- Inner support of a glass-wool filter that takes oil mist out of helium. Gas enters it from below and must pass outward through its wall.
- Datum: the top of the filter's steel floor disc. A lid lies 120 mm above it.
- A 10 mm pipe stands on the axis and ends 12 mm above the datum.
- The wool sleeve has a 28 mm bore. Soft felt rings, 3.5 mm high, seal it at both ends, and no gas may pass through them.
- Flow: 0.53 l/s at 21 bar. It must enter the wool at less than 1 m/s.
- The wool presses lightly. Oil keeps everything wet.
- The filter is sealed in for life; 300 are needed each year.

Spread the gas, and hold the wool: a perforated tube does both. It is 28 mm outside to fit the sleeve, and 120 high to fill the space from floor to lid.

I cut a blank from 0.8 mm DC01 by laser with its holes already in it, then roll it and weld the seam. At this volume that needs no punch tool, and the thin steel welds to the floor disc.

There are 48 holes of 5 mm, in six columns of eight. Their 942 mm² lets the gas out at about 0.6 m/s. The rows are 14 mm apart and the first is centred 11 mm from the end, so its edge lies 5 mm clear of the felt ring. The columns are placed so that the seam runs midway between two of them, through unbroken metal.

The part in CadQuery (millimetres):

```python
"""Element core."""

import cadquery as cq

ELEMENT_H = 120
CORE_D = 28
PERFORATED_T = 0.8
PERFORATION = 5
PERFORATION_PITCH = 14
CORE_HOLES = 6

rows = ELEMENT_H // PERFORATION_PITCH

tube = (
    cq.Workplane("XY")
    .circle(CORE_D / 2)
    .circle(CORE_D / 2 - PERFORATED_T)
    .extrude(ELEMENT_H)
)

# one upright row of perforations, from the axis out through the wall
perforations = (
    cq.Workplane("YZ", origin=(0, 0, ELEMENT_H / 2))
    .rarray(1, PERFORATION_PITCH, 1, rows)
    .circle(PERFORATION / 2)
    .extrude(CORE_D)
)

# the welded seam runs between the holes, at 0
for k in range(CORE_HOLES):
    angle = (k + 0.5) * 360 / CORE_HOLES
    tube = tube.cut(perforations.rotate((0, 0, 0), (0, 0, 1), angle))

result = tube
```
